A sensor head travels in a slot of a sheet-metal cover, and must never hit the slot's end. Design the stop that catches its carriage 0.7 before that.

The origin lies on the deck, in the plane where carriage and metal meet, with x in the direction of travel. The carriage's flat end spans heights 10 to 22 and y −31.5 to 36. Its rail runs at y −20, and the rail's own end comes to 1.8 before the plane, up to y −15.5. M2.5 threads through the deck, which is 6 thick, at (3.5, 2) and (3.5, 12) take screws 20 long. The cover's end wall is 9.7 behind the plane.

A polyurethane pad 10 x 3 x 2 is supplied; it should give 0.3 first. Near this end the drive is held to 18 N, but design for its full 56 N, at 100 mm/s. One per instrument, 150 a year.

A push far from the rail twists the carriage on it, so the pad belongs near the rail. I put it at the block's end, y −11 to −8, which keeps the lever to the rail at 10.5 mm. It stands upright in a recess 1.7 mm deep, proud by the 0.3 mm it may give. Bond it flush with the block's top, at heights 8 to 18: stood on the deck, it would end at 10, where the carriage begins.

The block is 8.5 mm thick, 28 mm long and 18 mm high, milled from 6061 and black anodised. It overlaps the carriage's end by 8 mm and leaves 1.2 mm to the cover.

The screws sit to one side of the push. If friction held nothing, the nearer one would take 56 x 21.5 / 10 = 120 N in shear, which M2.5 bears. Tipping about the back edge adds 56 x 18 / 5 / 2 = 101 N of pull in each. Heads are sunk 3.2 mm, so a 20 mm screw enters the deck by 5.2 mm.

That is the steady push. At 100 mm/s there is a blow too, mostly from the motor's rotor, which turns the drive's screw of 2 mm lead at 314 rad/s. I guess 1e-6 kg m² for all that turns: 0.05 J, of which the nut passes on some 45%, or 0.022 J. The push adds 56 x 0.0003 = 0.017 J. To stop both in 0.3 mm, the force rises to about 2 x 0.039 / 0.0003 = 260 N, and higher if the pad is soft and metal takes the rest. At 260 N the nearer screw has 560 N in shear and 470 N of pull, together 320 MPa on its 3.39 mm². Class 8.8 yields at 640 MPa, so it bears that. As the inertia is a guess, run the first instrument into its stop at full speed, and see that the block hasn't shifted.

The model, in CadQuery:

```python
"""End stop. Meets the sensor's carriage as its bumper gives, before the head can touch the end of the cover's slot."""

import cadquery as cq

CLEARANCE = {2: 2.4, 2.5: 2.9, 3: 3.4, 4: 4.5}  # ISO 273 medium
COUNTERBORE = {2.5: 5, 3: 6}
SINK = 3.2  # depth of the counterbores
OVERRUN = 0.3  # a bumper gives this much, and then the carriage meets metal
BUMPER_W = 3
BUMPER_T = 2
BUMPER_SINK = BUMPER_T - OVERRUN
STOP_SCREWS = [(3.5, y) for y in (2, 12)]
STOP_T, STOP_YS, STOP_H = 8.5, (-11, 17), 18


bumper_seat = cq.Workplane("XY", origin=(0, STOP_YS[0], 0)).box(
    BUMPER_SINK, BUMPER_W, STOP_H, centered=False
)

result = (
    cq.Workplane("XY", origin=(0, STOP_YS[0], 0))
    .box(STOP_T, STOP_YS[1] - STOP_YS[0], STOP_H, centered=False)
    .cut(bumper_seat)
    .copyWorkplane(cq.Workplane("XY", origin=(0, 0, STOP_H)))
    .pushPoints(STOP_SCREWS)
    .cboreHole(CLEARANCE[2.5], COUNTERBORE[2.5], SINK)
)
```
